- Carries the servo that lifts a toy barrier; 20 a year, for entry and exit gates.
- Datum: stand's centre on the board; x towards the lane, y towards the boom, z up, mm.
- Servo, lying on its side: body 22.5 (x) x 12.5 (z), from y = -10.9 to 11.6, centred on x = 0. Shaft along y at x = -5.3, z = 36.25. Tabs 32.4 overall, rear faces at y = 5.1, holes 27.8 apart for 2 mm tapping screws.
- Board: two M2.5 T-nut barrels, 3.6 across and 1 proud, at (22.5, -6) and (-22.5, 6) for one gate, (-22.5, -6) and (22.5, 6) for the other.
- A heel turning with the shaft reaches back to y = 11.9. With the boom pressed down it swings to z = 27.6, between x = 0 and 6.
- Load: 10 N along -y at x = 45, z = 36.

A shaft at 36.25 mm and a body 12.5 mm wide put the seat at 30 mm. The stand is a PLA portal, 34 mm wide and 25 mm deep, with a 3 mm deck. Two uprights stand behind the servo's tabs, so the car's push presses the lane-side tab home. The other tab's screw sees about 10 x 31.3 / 27.8 = 11 N of pull.

The seat is 23.2 mm wide, 0.35 mm clear of the body on each side, with chamfered mouths. A notch 8 mm wide and 1.4 mm deep in the deck's front edge clears the heel by 0.8 mm.

The two gates use opposite diagonals, so the flanges have four holes and one part serves both. Recesses 4 mm across and 1.3 mm deep drop over the barrels.

It is printed on its back. The layers then run round the portal, and the tab seats face up with their pilots upright. The uprights need support.

The model, in FreeCAD:

```python
"""Servo stand. A portal on two feet; the servo lies on its deck, shaft toward +y, tabs against the uprights."""

import FreeCAD as App
import Part
from FreeCAD import Vector

M25_CLEAR = 2.9
PILOT_D = 1.6
LEAD_IN = 0.4
EDGE_BREAK = 0.3
M25_BARREL_D = 3.6
RECESS_PLAY, RECESS_DEPTH = 0.4, 1.3
FLANGE_W, FLANGE_D, FLANGE_T, FLANGE_R = 11, 25, 3, 3
SERVO_W = 12.5
TAB_Z = 16
TAB_PITCH = 27.8
STAND_W, SEAT_W, SEAT_H, DECK_T, STAND_PITCH = 34, 23.2, 30, 3, 12
UPRIGHT_D, SERVO_SETBACK = 7, 1.6
TAB_Y = -FLANGE_D / 2 + SERVO_SETBACK + TAB_Z
AXIS_H = SEAT_H + SERVO_W / 2
HEEL_NOTCH_X, HEEL_NOTCH_W, HEEL_NOTCH_D = 3, 8, 1.4  # in the deck's front edge, for the heel


def row(ways, pitch, at=(0, 0)):
    """Points evenly spaced along x about a centre."""
    return [(at[0] + (k - (ways - 1) / 2) * pitch, at[1]) for k in range(ways)]


def corners(length, width):
    return [(i * length / 2, j * width / 2) for j in (-1, 1) for i in (-1, 1)]


STAND_HOLES = corners(STAND_W + FLANGE_W, STAND_PITCH)


def flanges(width):
    """The two flanges beside a body of that width."""
    length = width + 2 * FLANGE_W
    plate = Part.makeBox(length, FLANGE_D, FLANGE_T, Vector(-length / 2, -FLANGE_D / 2, 0))
    upright_edges = [e for e in plate.Edges if e.BoundBox.ZLength > FLANGE_T / 2]
    plate = plate.makeFillet(FLANGE_R, upright_edges)
    return plate.cut(Part.makeBox(width, FLANGE_D, FLANGE_T, Vector(-width / 2, -FLANGE_D / 2, 0)))


def fixing_hole(hole_d, barrel_d, height):
    """A screw's hole with a chamfered mouth, and under it a recess that drops over the T-nut's barrel"""
    hole, recess = hole_d / 2, (barrel_d + RECESS_PLAY) / 2
    points = [(0, 0), (recess + EDGE_BREAK, 0), (recess, EDGE_BREAK), (recess, RECESS_DEPTH), (hole, RECESS_DEPTH),
              (hole, height - EDGE_BREAK), (hole + EDGE_BREAK, height), (0, height), (0, 0)]
    profile = Part.Face(Part.makePolygon([Vector(x, 0, z) for x, z in points]))
    return profile.revolve(Vector(0, 0, 0), Vector(0, 0, 1), 360)


hole = fixing_hole(M25_CLEAR, M25_BARREL_D, FLANGE_T)

stand = Part.makeBox(STAND_W, FLANGE_D, SEAT_H, Vector(-STAND_W / 2, -FLANGE_D / 2, 0))
stand = stand.cut(Part.makeBox(SEAT_W, FLANGE_D, SEAT_H - DECK_T, Vector(-SEAT_W / 2, -FLANGE_D / 2, 0)))
# the heel that turns with the shaft passes here, so a boom that is pressed down stops with its tip on the board
stand = stand.cut(Part.makeBox(HEEL_NOTCH_W, HEEL_NOTCH_D, DECK_T,
                               Vector(HEEL_NOTCH_X - HEEL_NOTCH_W / 2, FLANGE_D / 2 - HEEL_NOTCH_D, SEAT_H - DECK_T)))
stand = stand.fuse(flanges(STAND_W)).removeSplitter()
for x, y in STAND_HOLES:
    stand = stand.cut(hole.translated(Vector(x, y, 0)))

uprights = Part.makeBox(STAND_W, UPRIGHT_D, SERVO_W, Vector(-STAND_W / 2, TAB_Y - UPRIGHT_D, SEAT_H))
# seat for an SG90 case
uprights = uprights.cut(Part.makeBox(SEAT_W, UPRIGHT_D, SERVO_W, Vector(-SEAT_W / 2, TAB_Y - UPRIGHT_D, SEAT_H)))
for x, z in row(2, TAB_PITCH, (0, AXIS_H)):
    uprights = uprights.cut(Part.makeCylinder(PILOT_D / 2, UPRIGHT_D, Vector(x, TAB_Y, z), Vector(0, -1, 0)))
stand = stand.fuse(uprights).removeSplitter()

mouth = [e for e in stand.Edges
         if abs(e.CenterOfMass.z - SEAT_H - SERVO_W) < 1e-4 and abs(abs(e.CenterOfMass.x) - SEAT_W / 2) < 1e-4]
stand = stand.makeChamfer(LEAD_IN, mouth)
pilots = [e for e in stand.Edges
          if isinstance(e.Curve, Part.Circle) and abs(e.Curve.Radius - PILOT_D / 2) < 1e-4
          and abs(e.CenterOfMass.y - TAB_Y) < 1e-4]
stand = stand.makeChamfer(LEAD_IN, pilots)

result = stand
Part.show(result)
```
